Please design the bracket that joins the upper lift links to the fork frame of a pallet truck. There are two per truck, 600 a year.

Take the pin's axis as datum. The bracket is welded to the back of a steel wall whose face is 34 mm in front of the axis. The pin is 20 mm and turns in a bought lined bush, 23 mm outside and 20 mm long, which the bracket holds. Two link plates run beside it, with their inner faces 11 mm from the bracket's middle on either side. They swing 16° up and down from level.

The links push with up to 3.5 kN along their length. The two welded frames never line up perfectly, so the links need about 1 mm of side play at each face. Dry indoor use.

A single plate between the links is enough. It is laser-cut from 20 mm S355: that thickness holds the whole bush and leaves 1 mm to each link plate. The load gives the bush 3500 / (20 x 20) = 9 MPa.

The eye has a radius of 24 mm, so 12.5 mm of steel surrounds the 23 mm seat. From there the outline widens to 100 mm at the wall. This gives a long weld on each side and a stiff root. The upright part of the push, about 1 kN at 34 mm, bends that root by only 1 MPa.

The seat is reamed after cutting, because a laser-cut edge is too rough and too tapered for a pressed bush. A 0.5 mm lead-in at both ends lets the bush enter from either side.

The model, in CadQuery:

```python
"""Link lug."""

from math import acos, atan2, degrees, cos, hypot, radians, sin
import cadquery as cq

LEAD = 0.5  # lead-in of bores
PANEL_T = 4
WALL_T = 8
WALL_BACK = PANEL_T + WALL_T
LUG_T = 20
LINK_X = 46
PIN_SEAT = 23
EYE_R = 24
FOOT_R = 20
FOOT_Y = 30


def turn(point, angle, about=(0, 0)):
    """A point turned by an angle about the origin, then moved to a place."""
    c, s = cos(radians(angle)), sin(radians(angle))
    return about[0] + point[0] * c - point[1] * s, about[1] + point[0] * s + point[1] * c


reach = LINK_X - WALL_BACK
foot = (-reach, FOOT_Y)

# Outer tangent from the eye to the upper foot
angle = degrees(atan2(FOOT_Y, -reach) - acos((EYE_R - FOOT_R) / hypot(reach, FOOT_Y)))
eye_end = turn((EYE_R, 0), angle)
foot_end = turn((FOOT_R, 0), angle, foot)
foot_mid = turn((FOOT_R, 0), (angle + 90) / 2, foot)

lug = (
    cq.Workplane("XY")
    .moveTo(-reach, -FOOT_Y - FOOT_R)
    .threePointArc((foot_mid[0], -foot_mid[1]), (foot_end[0], -foot_end[1]))
    .lineTo(eye_end[0], -eye_end[1])
    .threePointArc((EYE_R, 0), eye_end)
    .lineTo(*foot_end)
    .threePointArc(foot_mid, (-reach, FOOT_Y + FOOT_R))
    .close()
    .extrude(LUG_T)
)

# Pin seat, with a lead-in at each end
bore = cq.Workplane("XY").circle(PIN_SEAT / 2).extrude(LUG_T)
lug = lug.cut(bore).edges(cq.selectors.RadiusNthSelector(0)).chamfer(LEAD)

result = lug
```
